- Closes the hole under the central shaft in the bottom of a rotating gear drum, and keeps the gear oil in.
- Datum: the drum's flat underside, on its axis. The hole is 56 mm. The shaft and its bearing end 14 mm above the underside.
- The drum has a groove for a 66 × 3 O-ring, 4 mm wide on a 34.5 mm radius, and three blind M6 threads, 14 mm deep, on a 46 mm radius.
- The drum turns at up to 320 rpm, with at most 0.2 bar inside.
- Underneath, wet slurry and grit fly about.
- It comes off from below when the shaft's bearing is serviced.
- 150 a year.

The drum already has the groove, so the cap needs only a flat face to squeeze the ring. A 108 mm rim, 5 mm thick, covers both the groove and the screw circle, with three 6.6 mm holes. M6 × 16 screws then reach 11 mm into the 14 mm threads.

A 55.8 mm spigot, 4 mm high, enters the 56 mm hole and centres the cap before the screws go in. It stops 10 mm short of the shaft. Pressure is no issue: 0.02 MPa inside the O-ring pushes with about 75 N.

The middle is a cup, 46 mm across inside and 76 mm outside, which stands 16 mm below the drum and has a 4 mm floor. The cap is turned from a disc of mild steel and zinc-plated against the slurry.

CAD program (build123d, mm):

```python
"""Centre cap."""

from build123d import *

CLEAR = {3: 3.4, 4: 4.5, 5: 5.5, 6: 6.6, 8: 9, 10: 11, 12: 13.5, 16: 17.5}
SHAFT_WAY = 56
CAP_D, CAP_RIM, CAP_H, CAP_R = 76, 110, 16, 46


def stepped(start, outside, inside=(), lead=0.5):
    """Half the section of a turned piece, from (diameter, up to z) steps, with a lead-in at each outer corner."""
    def wall(steps):
        return [p for (d, z), low in zip(steps, (start, *(z for _, z in steps))) for p in (Vector(d / 2, low), Vector(d / 2, z))]
    corners, points = wall(outside) + wall(inside or [(0, outside[-1][1])])[::-1], []
    for a, b, c in zip(corners[-1:] + corners, corners, corners[1:] + corners[:1]):
        size = min(lead, 0.4 * (b - a).length, 0.4 * (c - b).length)
        sharp = b.X == 0 or (b - a).cross(c - b).Z <= 0 or size < 0.2
        points += [b] if sharp else [b + (a - b).normalized() * size, b + (c - b).normalized() * size]
    return [(p.X, p.Y) for p in points]


with BuildPart() as cap:
    with BuildSketch(Plane.XZ):
        Polygon(*stepped(-CAP_H, [(CAP_D, -5), (CAP_RIM - 2, 0), (SHAFT_WAY - 0.2, 4)], [(0, 4 - CAP_H), (46, 4)], 1), align=None)
    revolve(axis=Axis.Z)
    with PolarLocations(CAP_R, 3):
        Hole(CLEAR[6] / 2)

result = cap.part
```
